In a robot's shoulder joint, something has to sit between the gear's thin steel cup and the output hub, and at the same time hold the output bearing's inner ring on the hub.

All of it shares one axis. The ring has a 40 mm bore with 0.5 mm chamfers and is 51.5 mm outside; nothing that turns with it may touch the outer ring beyond. The ring stands 0.02 mm proud of the hub's end, and that must be pressed out. The cup's boss is 32 mm across. Eight M5 screws on a 24 mm circle pull the boss toward the hub. Two 3 mm dowels on a 27 mm circle, midway between screws and opposite each other, run from hub to boss. A 16 mm spigot on the hub centres the boss.

Peak torque is 90 N m, passed by the screws' grip and the dowels. There's grease all round. Length is short: 3.5 mm at most. 600 a year.

A flat disc fills the gap, but it works as a spring. Between the edge of the boss and the flat of the bearing ring 4.5 mm of it is unsupported, and the screws bend that rim by 0.02 mm. Treated as a strip 2.5 mm thick, that is 3 × 210,000 × 0.02 × 2.5 / (2 × 4.5²) = 780 MPa. Mild steel would yield and let the ring go loose, so this is 42CrMo4, hardened.

It is laser-cut from 3 mm stock, drilled, hardened, and ground on both faces to 2.5 mm. Grinding matters because any error in flatness eats into the 0.02 mm.

The outside is 46 mm, which covers 3 mm of the ring and stays clear of the outer one. The 16.2 mm bore passes the spigot without locating on it. Screw holes are 5.5 mm. The dowel holes are 3.1 mm, so the dowels bear on hub and boss and not on the disc.

The part in build123d (millimetres):

```python
"""Large clamp disc."""

import math
from types import SimpleNamespace as Sizes
from build123d import *

NOSE = 3.5
LOCK_T = 4.5
DISC_T = 2.5
CASE_BOSS = 5
WINDING = 3
AIR = 0.5  # between parts that pass each other
SHIELD_T = 2.5
SHIELD_PILOT = 1.5
SPRING_LIP, SPRING_H = 0.5, 0.5  # the front bearing floats on a wave washer; the rear one locates the rotor both ways and takes the gear's thrust
ROTOR_BEARING_W = 4
TAIL_BEARING_W = 3.5  # MR128: it carries the tube's free end in the motor's encoder ring
BRAKE_T = 10
STANDOFF_L = 5
ENCODER_GAP = 1.3
BOARD_T = 1.6
JOINT_BOARD = Sizes(name="Joint board", d=53, pad_r=23.8, pad_hole=2.15, plug_r=23.6, phase_d=1.3, dip=0)
DOWEL_HOLE = 3.1
CLEAR = {2.5: 2.9, 3: 3.4, 4: 4.5, 5: 5.5, 6: 6.6, 8: 9}
PITCH = {2.5: 0.45, 3: 0.5, 4: 0.7, 5: 0.8, 6: 1, 8: 1.25, 10: 1.5, 12: 1.75}


def cartridge(**given):
    """The depths of one size of joint, from its bearing, gear and motor."""
    s = Sizes(**given)
    s.bearing_z = NOSE + LOCK_T
    s.disc_z = s.bearing_z + s.bearing_w
    s.cup_z = s.disc_z + DISC_T
    s.spline_z = s.cup_z + s.cup
    s.case_z = s.spline_z + s.spline_w
    s.stack_z = s.case_z + CASE_BOSS + AIR
    s.shield_z = s.stack_z + s.stack + WINDING + AIR + SHIELD_PILOT
    s.brake_z = s.shield_z + SHIELD_T
    s.rotor_bearings = (s.case_z + SPRING_LIP + SPRING_H, s.brake_z - ROTOR_BEARING_W)
    s.ring_z = s.brake_z + BRAKE_T
    s.board_z = s.ring_z + STANDOFF_L
    s.tail_z = s.board_z - ENCODER_GAP - TAIL_BEARING_W
    s.board_top = s.board_z + BOARD_T
    s.lock_d = s.bearing_d + 2
    s.boss_screw = 2 + 2 * s.boss_m
    s.boss_thread = round(s.boss_screw - s.boss_t - DISC_T + 1.5 * PITCH[s.boss_m] + 0.12, 1)
    s.lead_r = s.stator_d / 2 - 3.5
    s.hub_angles = [(k + 0.5) * 360 / s.hub_n for k in range(s.hub_n)]
    return s


LARGE = cartridge(name="Large", gear="high-torque cup component set 20", ratio=120, case_d=74, hub_d=45, hub_m=4, hub_n=8, hub_pcd=35, web=5,
                  bearing_bore=40, bearing_d=65, bearing_w=10, roller_pcd=52, seal_d=52, pitch_d=50.8, spline_d=70, spline_w=7.5, tie_pcd=62, tie="Cap screw", tie_l=45,
                  cup=21.5, boss_d=32, boss_t=3, boss_bore=16, boss_pcd=24, boss_m=5, boss_dowel_pcd=27, stator_d=56, stator_bore=39, stack=16, rotor_bore=29,
                  brake_d=55, brake_pcd=49, board=JOINT_BOARD, radial_z=63, rated=50, peak=90, motor_nm=0.6, brake_nm=0.6, grams=(100, 38, 88, 160, 65, 150, 93, 67, 0.5))


def polar(d, angle, z=0):
    return (d / 2 * math.cos(math.radians(angle)), d / 2 * math.sin(math.radians(angle)), z)


def spaced(n, start=0):
    return [start + 360 * k / n for k in range(n)]


def boss_places(s, z):
    return [Pos(polar(s.boss_pcd, a, z)) for a in spaced(s.hub_n)]


def boss_dowels(s, z):
    """Two dowels between the screws take the flexspline's torque with them."""
    return [Pos(polar(s.boss_dowel_pcd, a, z)) for a in spaced(2, s.hub_angles[0])]


s = LARGE
thickness = DISC_T

with BuildPart() as disc:
    with BuildSketch():
        Circle(s.bearing_bore / 2 + 3)
        Circle(s.boss_bore / 2 + 0.1, mode=Mode.SUBTRACT)
        with Locations(*boss_places(s, 0)):
            Circle(CLEAR[s.boss_m] / 2, mode=Mode.SUBTRACT)
        with Locations(*boss_dowels(s, 0)):
            Circle(DOWEL_HOLE / 2, mode=Mode.SUBTRACT)
    extrude(amount=thickness)

result = disc.part
```
